- Connects the left and right landing legs under a cargo drone's floor.
- Datum: the aircraft's centre plane.
- Two blocks, 230 mm left and right of it, hold the part from outside. Each has a 50.5 mm bore and is 30 mm wide. An upright M8 screw through each block must also lock part and leg.
- The legs are tubes, 35 mm outside. They come in from both sides along the same line and end 110 mm from the centre. They must pull out for replacement.
- Load: 3.7 kN upward on each leg at touchdown, 675 mm from the centre.
- Room: up to 350 mm to each side.
- Wet and dirty. 80 a year, one shape for the front and rear pairs.

Between the blocks the bending moment is 3.7 kN × 445 mm = 1,650 N m. A tube that fits the blocks' bores and takes the legs inside does the job in one piece: 50 mm outside, with an 8 mm wall.

Each end is bored to 35.3 mm, 212 mm deep, so a leg slides in 210 mm before its end. That length holds the leg's moment as a couple. The middle keeps the full wall and sees 171 MPa.

The weakest section is at the 8.4 mm screw holes, 230 mm out. If the leg inside gave no help, the stress there would be about 236 MPa. That is too near the yield of 6061, so I use 7075-T6. The tube is 640 mm long and ends 75 mm outside each block's face. It is sawn, bored, drilled and anodised.

The model, in CadQuery:

```python
"""Carry-through tube. Z runs toward the aircraft's left from its centre plane, and Y up."""

import cadquery as cq

LEFT = 1
RIGHT = -1
KEEL_X = 230
SKID_D = 35
LEG_INNER = 110
CROSS_D = 50
CROSS_WALL = 8
CROSS_LENGTH = 640
CLEARANCE = {3: 3.4, 4: 4.5, 5: 5.5, 6: 6.6, 8: 8.4, 12: 12.2}

tube = (
    cq.Workplane("XY")
    .circle(CROSS_D / 2)
    .circle(CROSS_D / 2 - CROSS_WALL)
    .extrude(CROSS_LENGTH / 2, both=True)
)

# socket: reamed, ending in the drill's point
socket_d = SKID_D + 0.3
end = CROSS_LENGTH / 2
bottom = LEG_INNER - 2
socket = (
    cq.Workplane("XZ")
    .polyline([(0, end), (socket_d / 2, end), (socket_d / 2, bottom), (0, bottom - 0.3 * socket_d)])
    .close()
    .revolve(360, (0, 0, 0), (0, 1, 0))
)

keel_holes = (
    cq.Workplane("XZ")
    .pushPoints([(0, side * KEEL_X) for side in (LEFT, RIGHT)])
    .circle(CLEARANCE[8] / 2)
    .extrude(CROSS_D, both=True)
)

result = tube.cut(socket).cut(socket.mirror("XY")).cut(keel_holes)
```
